Two parallel shafts in a robot's wrist, 104 mm apart, must turn at the same speed and in the same direction. An idler stands midway between them: module 2, 27 teeth, 20° pressure angle and 20 mm wide. Design the gear that sits on each shaft. The shaft's end is 15.011 mm across with a 5 mm wide key, and offers 16 mm of length to the gear between a shim and an end washer. Peak torque is 23 Nm, reversing at every move, in gear oil. At two per robot we need 400 a year, and play here shows at the tool.

The centre distance of 52 mm fixes the teeth: 2 × 52/2 - 27 = 25, so both shafts turn alike. The face is 16 mm, the whole length on offer, and the wider idler covers it.

At 23 Nm the tooth force is 23/0.025 = 920 N, which bends the root with about 920/(16 × 2 × 0.34) = 85 MPa. 16MnCr5 is hobbed, case-hardened and ground, for hard flanks that keep their size over many reversals.

The bore is 14.99 mm, 0.02 mm under the shaft, so the gear is pressed on and cannot rock on its key. The keyway is broached. It leaves 12.7 mm of metal below the tooth roots, and no hub is needed.

Play here shows at the tool, so the teeth are only 0.05 mm thin. With the same on the idler, each mesh has 0.1 mm, and one shaft can turn by 2 × 0.1/25 = 0.008 rad, or 0.46°, against the other. Teeth 0.12 mm thin on each wheel would leave 0.24 mm in each mesh and 1.1° in all. The idler's designer is asked for the same 0.05 mm: an idler 0.12 mm thin would still leave 0.17 mm in each mesh and 0.78° in all.

The model, in CadQuery:

```python
"""Cross gear."""

import math
import cadquery as cq

LEAD_IN = 0.5
PRESSURE_ANGLE = math.radians(20)
BACKLASH = 0.025  # of the module, on each wheel: 0.05 mm, which the idler needs too

module, teeth, wide, bore = 2, 25, 16, 14.99
radius = module * teeth / 2
key_wide = 5
keyway_top = 15 / 2 + 2 + 0.3


def polar(radius, angle):
    return radius * math.cos(math.radians(angle)), radius * math.sin(math.radians(angle))


def involute(a):
    return math.tan(a) - a


def half_tooth(r):
    """Half the angle that an involute tooth fills at radius r, in degrees."""
    base = radius * math.cos(PRESSURE_ANGLE)
    return math.degrees((math.pi / 2 - BACKLASH) / teeth + involute(PRESSURE_ANGLE) - involute(math.acos(min(base / r, 1))))


deep, slope = 1.25 * module, math.tan(PRESSURE_ANGLE)
root, tip = radius - deep, radius + 1.1 * module
low, hob_tip = math.hypot(root, deep / slope), math.pi / 4 * module - deep * slope
middle = low + 0.4 * (tip - low)
root_middle = 0.55 * deep / slope


def flank(r, s):
    return polar(r, s * (180 / teeth - half_tooth(r)))


def root_curve(t, s):
    return polar(math.hypot(root, t), s * math.degrees(math.atan(t / root) - (t - hob_tip) / radius))


gap = (
    cq.Workplane("XY")
    .moveTo(*flank(tip, 1))
    .threePointArc(flank(middle, 1), flank(low, 1))
    .threePointArc(root_curve(root_middle, 1), root_curve(0, 1))
    .lineTo(*root_curve(0, -1))
    .threePointArc(root_curve(root_middle, -1), flank(low, -1))
    .threePointArc(flank(middle, -1), flank(tip, -1))
    .lineTo(tip + module, 0)
    .close()
    .extrude(wide)
    .val()
)
gaps = (
    cq.Workplane("XY")
    .polarArray(0, 180 / teeth, 360, teeth)
    .eachpoint(lambda loc: gap.moved(loc))
)
keyway = cq.Workplane("XY").box(keyway_top, key_wide, wide, centered=(False, True, False))

result = (
    cq.Workplane("XY")
    .circle(radius + module)
    .circle(bore / 2)
    .extrude(wide)
    .edges("%CIRCLE")
    .edges(cq.selectors.RadiusNthSelector(0))
    .chamfer(LEAD_IN)
    .cut(gaps)
    .cut(keyway)
)
```
